A stand-on warehouse truck has a low platform that is open on both sides, and one of these members runs along each edge, joining the backrest to the nose. From the backrest's rear face and the floor, it may start at x 26, clear of an M10 plug that reaches 4 past the side plate's inner face at x 21, and must end on a bulkhead at x 934. Its top is the step, 130 high, and its underside keeps 50 of ground clearance. It fills the 80 between the floor pan's edge and the side plate's inner face, and two battery pillars stand on the pair at x 648. The laden front wheels' 12.5 kN, 935 ahead of the back wall, bend each member by at most 5.8 kNm. Feet land on it all day, indoors. The yearly need is 2,400.

The neighbours give an 80 x 80 space, and the load is bending over a long, open gap. A closed square tube uses that space fully, resists twist when only one side is stepped on, and offers flat faces to weld to pan, side plate, pillar and bulkhead.

With a 5 mm wall the section modulus is about 33,500 mm³, so 5.8 kNm gives 173 MPa, under half of S355's 355. A 3 mm wall would reach about 260, which leaves little for the welds.

The piece is stock tube sawn square to 899, from x 35 to the bulkhead. It needs no holes, so one saw cut at each end finishes it before welding and coating.

CAD program (build123d, mm):

```python
"""Sill. Here z runs forward along the tube from its rear end, which stands at x 35 on the truck; y runs up from the tube's middle, 90 over the floor."""

from math import acos, sin, tan
from build123d import *

ADD, CUT = Mode.ADD, Mode.SUBTRACT
TUBE_CORNER = 1.6  # walls, on square tube
SILL, SILL_WALL, SILL_START = 80, 5, 35
BULKHEAD_X = 934


def moved(points, by):
    return [(p[0] + by[0], p[1] + by[1], *p[2:]) for p in points]


def box_of(x0, x1, y0, y1, r=0):
    return [(x0, y0, r), (x1, y0, r), (x1, y1, r), (x0, y1, r)]


def centred(w, h, r=0, at=(0, 0)):
    return moved(box_of(-w / 2, w / 2, -h / 2, h / 2, r), at)


def rounded(points, radii, closed):
    """Lines and arcs along the points, each corner rounded to its radius."""
    marks = []
    for k, (p, r) in enumerate(zip(points, radii)):
        if not r:
            marks.append([p])
            continue
        back, on = (points[k - 1] - p).normalized(), (points[(k + 1) % len(points)] - p).normalized()
        half = acos(back.dot(on)) / 2
        marks.append([p + back * (r / tan(half)), p + (back + on).normalized() * (r / sin(half) - r), p + on * (r / tan(half))])
    edges = []
    for mark, following in zip(marks, marks[1:] + [marks[0] if closed else None]):
        if len(mark) == 3:
            edges.append(Edge.make_three_point_arc(*mark))
        if following and (following[0] - mark[-1]).length > 1e-6:
            edges.append(Edge.make_line(mark[-1], following[0]))
    return Wire(edges)


def contour(corners, z=0):
    """A closed wire through corners (x, y) or (x, y, radius)."""
    return rounded([Vector(c[0], c[1], z) for c in corners], [c[2] if len(c) > 2 else 0 for c in corners], True)


def pad(outline, z0, z1, plane=Plane.XY, mode=ADD):
    wire = outline if isinstance(outline, Wire) else contour(outline)
    extrude(plane.offset(z0) * Face(wire), amount=z1 - z0, dir=plane.z_dir, mode=mode)


def pocket(outline, z0, z1, plane=Plane.XY):
    pad(outline, z0, z1, plane, CUT)


def box_section(w, h, wall, length):
    pad(centred(w, h, TUBE_CORNER * wall), 0, length)
    pocket(centred(w - 2 * wall, h - 2 * wall, (TUBE_CORNER - 1) * wall), 0, length)


with BuildPart() as part:
    box_section(SILL, SILL, SILL_WALL, BULKHEAD_X - SILL_START)

result = part.part
```
